We need the upper link between the tail end's pivot and its spine. With the pivot shaft's axis as datum: the shaft is upright, 25 mm in diameter. The spine starts from a solid post, 25 mm square, centred 67.5 mm behind it. Your part lies on top of that post, and there are 27 mm from the post's top to the fork above, which it must not touch as it swings 16° each way. A second link, 74 mm lower, shares the work.

A child hanging on the tail pulls this upper link away from the shaft with 6.8 kN. A sideways tug makes 224 N m about the shaft; assume the worst, that this link takes all of it. Thirty a year, all of them joined permanently to shaft and post.

A flat teardrop covers both neighbours with the least outline: a 25 mm radius round the shaft, tapering to 32 mm wide at the post. I cut it by laser from 12 mm mild steel and weld it; it is painted with the tail end's frame.

The hole is 25.3 mm, so the plate slides down the shaft. The narrow end reaches 84 mm, 4 mm past the post, and stands 3.5 mm out on each side, which gives the fillet weld a ledge.

The sideways tug is the harder case. At the post's near face the plate is about 37 mm wide, and 224 N m there gives 80 MPa. The 6.8 kN pull gives 23 MPa on the 24.7 x 12 mm left beside the hole. At 12 mm thick, it leaves 15 mm of air under the fork.

The part in FreeCAD (millimetres):

```python
"""Tip plate."""

import math
import FreeCAD as App
import Part
from FreeCAD import Vector

THICK = 12


def polar(length, angle):
    return Vector(length * math.cos(math.radians(angle)), length * math.sin(math.radians(angle)), 0)


def slant(a, b):
    """The angle of the line from a to b."""
    return math.degrees(math.atan2(b[1] - a[1], b[0] - a[0]))


def wrap(*circles):
    """The face that a taut band shuts in round circles (x, y, radius), listed anticlockwise; it passes inside a negative radius."""
    spans = []
    for (ax, ay, ar), (bx, by, br) in zip(circles, circles[1:] + circles[:1]):
        out = slant((ax, ay), (bx, by)) - math.degrees(math.acos((ar - br) / math.dist((ax, ay), (bx, by))))
        spans.append((out, Vector(ax, ay, 0) + polar(ar, out), Vector(bx, by, 0) + polar(br, out)))
    edges = []
    for (x, y, r), (came, _, start), (out, end, onward) in zip(circles, spans[-1:] + spans, spans):
        turn = (out - came) % 360 if r > 0 else -((came - out) % 360)
        if r:
            edges.append(Part.Arc(start, Vector(x, y, 0) + polar(r, came + turn / 2), end).toShape())
        edges.append(Part.LineSegment(end, onward).toShape())
    return Part.Face(Part.Wire(edges))


def plate(outline, thickness, *holes):
    """A flat piece on z = 0; each of holes is a diameter and its places."""
    flat = outline.extrude(Vector(0, 0, thickness))
    for d, *places in holes:
        for x, y in places:
            flat = flat.cut(Part.makeCylinder(d / 2, thickness, Vector(x, y, 0)))
    return flat


result = plate(wrap((0, 0, 25), (78, -10, 6), (78, 10, 6)), THICK, (25.3, (0, 0)))
Part.show(result)
```
